- A removable cover on the back of a bench machine's base. It carries the mains and air connections and lets warm air out.
- Datum: the middle of the opening, 58 mm above the base's lower edge. The rear wall is flat up to 114 mm.
- Opening: 216 × 72 mm. Four M4 nuts sit in the wall around it, on 236 × 88 mm.
- Mains inlet: snaps into a cut-out of 27.5 × 47.5 mm in 1.5 mm sheet; its flange is 31 × 51.5 mm.
- Pedal socket: 12 mm neck.
- Air filter: 40 mm wide, two M4 threads 28 mm apart. Between them a hose fitting, 15 mm over its corners, passes inward. With its shut-off valve it weighs 0.23 kg. Its 34 mm bowl hangs below it.
- Earth connection: one M4 stud.
- Needed: 300 a year, for dry rooms.

The inlet's snaps call for 1.5 mm sheet, so the whole cover is 1.5 mm DC01, cut flat by laser and powder coated. One program cuts every opening, without a punch tool.

At 252 × 104 mm it overlaps the opening by 18 mm at the sides and 16 mm above and below. The screw holes lie 8 mm inside its edges.

The mains inlet sits 85 mm to one side of the middle and the air filter 82 mm to the other, which keeps water from the filter away from the mains. The filter's hole is 17 mm, so its fitting passes through when the filter is removed. The pedal socket sits 37 mm beside the filter's axis, clear of the hanging bowl.

Eight upright slots of 50 × 4 mm fill the space between and give about 1,570 mm² for air. A 4 mm hole takes the earth stud, which is pressed in before coating. Its thread and the steel around it on the inner face are masked, because powder would insulate the earth terminal.

The part in OpenSCAD (millimetres):

```openscad
// Rear cover. Origin: the middle of the opening, on the cover's inner face; y points down, z outward.

$fn = 96;

CLEARANCE_M4 = 4.5;

function grid(across, along, u = 0, v = 0) =
    [for (i = [-1, 1], k = [-1, 1]) [u + i * across / 2, v + k * along / 2]];

function shifted(points, du, dv) = [for (p = points) p + [du, dv]];

SHEET = 1.5;
PANEL_PLAY = 0.3;
REAR_COVER = [252, 104];
REAR_SCREWS = grid(236, 88);
INLET_XY = [-85, 0];
INLET_CUTOUT = [27.5, 47.5];  // IEC C14 with switch and fuse
PEDAL_XY = [45, 15];
PEDAL_D = 12;  // GX12 socket
FILTER_XY = [82, -6];
FILTER_HOLE = 17;
FILTER_SCREWS = [[-14, 0], [14, 0]];
REAR_EARTH_XY = [45, -20];
VENT = [50, 4];
VENT_PITCH = 10;
REAR_VENTS = [for (k = [0:7]) [-50 + VENT_PITCH * k, 0]];

module rounded_rectangle(size, r) {
    offset(r = r)
        square([size[0] - 2 * r, size[1] - 2 * r], center = true);
}

module vertical_slot(size) {
    hull()
        for (s = [-1, 1])
            translate([0, s * (size[0] - size[1]) / 2])
                circle(d = size[1]);
}

module holes(points, d) {
    for (p = points)
        translate(p)
            circle(d = d);
}

module cover() {
    linear_extrude(height = SHEET)
        difference() {
            rounded_rectangle(REAR_COVER, 4);
            translate(INLET_XY)
                rounded_rectangle(INLET_CUTOUT, 1);
            for (p = REAR_VENTS)
                translate(p)
                    vertical_slot(VENT);
            holes(concat(REAR_SCREWS, shifted(FILTER_SCREWS, FILTER_XY[0], FILTER_XY[1])), CLEARANCE_M4);
            holes([PEDAL_XY], PEDAL_D + PANEL_PLAY);
            holes([FILTER_XY], FILTER_HOLE);
            holes([REAR_EARTH_XY], 4);
        }
}

cover();
```
